This is the underside of a toy quadcopter's nose. It carries the camera and its Wi-Fi board.

Datum: front rotor's axis, z = 0 at the top of the side ducts' rims, nose toward -x; mm.

- The upper nose shell ends at z -7.5, with 45-degree edges that meet near x -62, rounded to a radius of 4. Its rear edges, at 45 degrees too, would meet at x 17.5.
- Keep out of the rotor's foam bore, 64.8 across.
- Screws of 1.7 × 6 go up through frame lugs with undersides at (-21.7, ±29.9, -10.7). Others go up through the Wi-Fi board at (-40, ±9), underside z -10.2.
- Each lug sits on a strut, 2.2 wide, that runs out from the rotor's axis. Its underside falls from the lug's, 35 from the axis, to z -11.5 at 32.
- That board is 12 × 23 and gives off 0.8 W. Its can, 8 × 11, hangs 2.5 below it, centred on x -38.8.
- The camera head, 3 × 6 × 6, is centred at (-51.5, 0, -13.4) and looks 10 degrees down. Its lens is 4 in diameter. Foam above presses it down.
- Both are laid in from above.
- The floor is at z -37. Plastic under 0.75 won't fill.
- 100,000 a year.

Everything drops in from above, so this is an open pan with no undercuts, moulded in polypropylene with 0.8 mm walls, just over what fills.

The pan's floor lies directly under the frame lugs, so two of the four screws clamp tray, lug and nose together. The other two pass through small pads that hold the Wi-Fi board. Two stops ahead of the board keep it from sliding forward. They are 0.9 thick at the foot, which leaves 0.76 at the top. With a foot of 0.8, like the walls, they would taper to 0.66, 0.09 under what fills, and might end short of the board.

The camera and the board's can hang lower than the rest, so only a narrow chin, up to 13.2 mm wide, goes deeper. At its front is a sloping seat that sets the 10-degree view, with an open notch for the lens. The foam above does the clamping, so the camera needs no screws.

Three slots, 8 × 1.2 mm, lie under the can. The pan is open toward the duct, so air that enters there carries the heat out through them.

The model, in CadQuery:

```python
"""Nose tray. Here x counts from the craft's middle, so the front rotor's axis lies at x -56.5; y and z are the brief's."""

from math import cos, radians, sin, sqrt, tan
import cadquery as cq

ARM_X = 56.5
SPOKE_ANGLE = 126  # the frame's struts and lugs, each way from a rotor's arm
EAR_R = 37
LUG_Z = -9.5  # tops of the frame's lugs
DRAFT = 1
WING_EDGE = -7.5
LEAD_EDGE = 117.5
FOAM_NOSE_R = 3
BORE_R, BORE_DRAFT = 32.4, 0.7
BOSS_D = 3.6
CLEAR_BIG = 1.9
NOSE_WALL = 1
NOSE_JOINT = -39
NOSE_BOSS = (-96.5, 9)
SEAM = 0.15
STRUT_W = 2.2
LUG_T = 1.2
TRAY_WALL, TRAY_FLOOR, TRAY_VENT = 0.8, LUG_Z - LUG_T, (1.2, 8)
TRAY_Z = TRAY_FLOOR - TRAY_WALL
CAMERA = (3, 6, 6)
CAMERA_AT = (-108, -13.4)
CAMERA_TILT = 10
LENS_D = 4
CHIN, CHIN_Z = [(-110.8, 4), (-105, 4), (-102, 6.6), (-90.2, 6.6)], -14.3  # right half of the chin's plan, and its underside behind the camera
WIFI = (12, 23, 3.3)
WIFI_T = 0.8
WIFI_CAN_X = 1.2
WIFI_Z = -9.4
WIFI_STOP = 0.9  # foot of the stops ahead of the board; their draft leaves 0.76 at the top, which still fills
BELLY_Z = -28


def sides(x, y):
    return [(x, y), (x, -y)]


def on_camera(x, z):
    """A point of the camera's side view, in the airframe's side view."""
    c, s = cos(radians(CAMERA_TILT)), sin(radians(CAMERA_TILT))
    return CAMERA_AT[0] + x * c - z * s, CAMERA_AT[1] + x * s + z * c


def oblong(x0, x1, y0, y1):
    return cq.Workplane("XY").moveTo((x0 + x1) / 2, (y0 + y1) / 2).rect(abs(x1 - x0), abs(y1 - y0))


def prism(plan, z0, z1, draft=0):
    """A plan drawn from z0 up or down to z1, narrowing by the draft."""
    solid = plan.extrude(abs(z1 - z0), taper=draft)
    return (solid if z1 > z0 else solid.mirror("XY")).translate((0, 0, z0))


def across(points, width):
    """A side view (x, z) drawn evenly to both sides."""
    return cq.Workplane("XZ").polyline(points).close().extrude(width / 2, both=True)


def nose_plan(grow=0, joint=NOSE_JOINT):
    edge = LEAD_EDGE + grow * sqrt(2)
    r = FOAM_NOSE_R + grow
    t = r / sqrt(2)
    return (
        cq.Workplane("XY")
        .moveTo(joint, 0)
        .lineTo((joint - edge) / 2, (joint + edge) / 2)
        .lineTo(-edge + t, t)
        .threePointArc((-edge + r * (sqrt(2) - 1), 0), (-edge + t, -t))
        .lineTo((joint - edge) / 2, -(joint + edge) / 2)
        .close()
    )


def chin_plan(inset=0):
    plan = cq.Workplane("XY").polyline([(x, -y) for x, y in CHIN] + CHIN[::-1]).close()
    return plan.offset2D(-inset, "intersection") if inset else plan


def tray_room():
    """The pan, a sloping seat for the camera's head, a notch for its lens and a well for the Wi-Fi board's can, all open upward"""
    dx, dz = CAMERA[0] / 2 + 0.03, CAMERA[2] / 2 + 0.03
    toe, heel, floor = on_camera(-dx, -dz), on_camera(dx, -dz), CHIN_Z + TRAY_WALL
    return (
        across([on_camera(-dx, dz + 0.2), toe, heel, (heel[0] + 0.05, floor), (0, floor), (0, TRAY_FLOOR + 0.3)], 20)
        .intersect(prism(chin_plan(TRAY_WALL - 0.05), TRAY_FLOOR + 0.1, BELLY_Z, BORE_DRAFT))
        .union(prism(oblong(CHIN[0][0] - 1, toe[0] + 0.5, -LENS_D / 2 - 0.25, LENS_D / 2 + 0.25), TRAY_FLOOR + 0.1, toe[1] + 0.4, BORE_DRAFT))
        .union(prism(nose_plan(NOSE_WALL - TRAY_WALL, NOSE_JOINT + 4), WING_EDGE, TRAY_FLOOR, DRAFT))
    )


def make_nose_tray():
    """The nose's lower shell, screwed under the front lugs and, through the Wi-Fi board, to the upper nose shell. It is open to the duct, whose air leaves by the vents."""
    toe, heel = on_camera(-CAMERA[0] / 2, -CAMERA[2] / 2 - TRAY_WALL), on_camera(CAMERA[0] / 2, -CAMERA[2] / 2 - TRAY_WALL)
    ears = sides(-ARM_X + EAR_R * cos(radians(SPOKE_ANGLE)), EAR_R * sin(radians(SPOKE_ANGLE)))
    holes = (
        cq.Workplane("XY")
        .pushPoints(ears + sides(*NOSE_BOSS))
        .circle(CLEAR_BIG / 2)
        .pushPoints([(NOSE_BOSS[0] + WIFI_CAN_X + i * 2 * TRAY_VENT[0], 0) for i in (-1, 0, 1)])
        .slot2D(TRAY_VENT[1], TRAY_VENT[0], 90)
    )
    chin = across(
        [(-120, TRAY_FLOOR), (-120, toe[1]), toe, (CHIN[1][0] - 0.15, heel[1]), (CHIN[1][0] - 0.1, CHIN_Z), (0, CHIN_Z), (0, TRAY_FLOOR)], 20
    ).intersect(prism(chin_plan(), TRAY_Z, BELLY_Z, BORE_DRAFT))
    bore = cq.Workplane("XY").moveTo(-ARM_X, 0).circle(BORE_R + 0.4)
    tray = (
        prism(nose_plan(NOSE_WALL), WING_EDGE - SEAM, TRAY_Z, DRAFT)
        .union(chin)
        .cut(tray_room())
        .cut(prism(bore, WING_EDGE, TRAY_Z))
    )
    pad_r, pad_h = (BOSS_D + 0.2) / 2, WIFI_Z - WIFI_T - TRAY_FLOOR
    for side in (1, -1):  # a notch for the strut, a pad and a stop for the Wi-Fi board
        notch = prism(oblong(0, EAR_R - 1.9, -STRUT_W / 2 - 0.2, STRUT_W / 2 + 0.2), TRAY_Z, TRAY_FLOOR)
        tray = tray.cut(notch.rotate((0, 0, 0), (0, 0, 1), side * SPOKE_ANGLE).translate((-ARM_X, 0, 0)))
        pad = cq.Solid.makeCone(pad_r, pad_r - pad_h * tan(radians(DRAFT)), pad_h, cq.Vector(NOSE_BOSS[0], side * NOSE_BOSS[1], TRAY_FLOOR))
        tray = tray.union(cq.Workplane(obj=pad))
        x = NOSE_BOSS[0] - WIFI[0] / 2 - 0.15
        tray = tray.union(prism(oblong(x - WIFI_STOP, x, side * (NOSE_BOSS[1] - 1.5), side * (NOSE_BOSS[1] + 1.5)), TRAY_FLOOR, WIFI_Z, 3))
    return tray.cut(prism(holes, BELLY_Z, WING_EDGE))


result = make_nose_tray()
```
